A charcoal grill rests partly on the open, square-cut end of a steel tube, 19 mm outside, that meets the ground 20° off vertical. The tube needs a foot.

- It must protect paving from the tube's edge and grip well enough to keep the grill from rolling off on its two wheels.
- It presses on the ground with 27 N and is dragged with 20 N.
- It is pushed on by hand, without glue or tools, and must stay on.
- The first obstacle up the tube is a wire, 80 mm from the end.
- Rain, sun and wet grass; the fire is far above.
- 50,000 a year.

Grip on paving and a hold without glue both point to a soft material, so this is an injection-moulded TPE cup. Its bore is 18 mm at the floor, 1 mm under the tube, and opens slightly towards the mouth for draft. It stretches by about 5% and holds itself on over 15.5 mm of tube.

The tube's end stands on a 2.5 mm floor. Because the leg leans, the cap touches the ground on one lower edge and not on its flat bottom. That edge is rounded to 4 mm, so it rolls onto the paving without a sharp corner to tear. The rounding still leaves 1.9 mm of rubber outside the corner of the bore.

Outside it is 23 mm across at the bottom and widens by 1° per side, so it pulls straight from the mould.

CAD program (CadQuery, mm):

```python
"""Foot cap. Soft, and stretched over the tube; the origin is the floor on which the tube stands."""

import cadquery as cq

TUBE_D = 19
CAP_D, CAP_H, CAP_FLOOR, CAP_EDGE, CAP_GRIP = 23, 18, 2.5, 4, 1

bore = cq.Workplane("XY").circle((TUBE_D - CAP_GRIP) / 2).extrude(CAP_H, taper=-0.7)

cap = (
    cq.Workplane("XY", origin=(0, 0, -CAP_FLOOR))
    .circle(CAP_D / 2)
    .extrude(CAP_H, taper=-1)
    .faces("<Z")
    .edges()
    .fillet(CAP_EDGE)
    .cut(bore)
)

result = cap
```
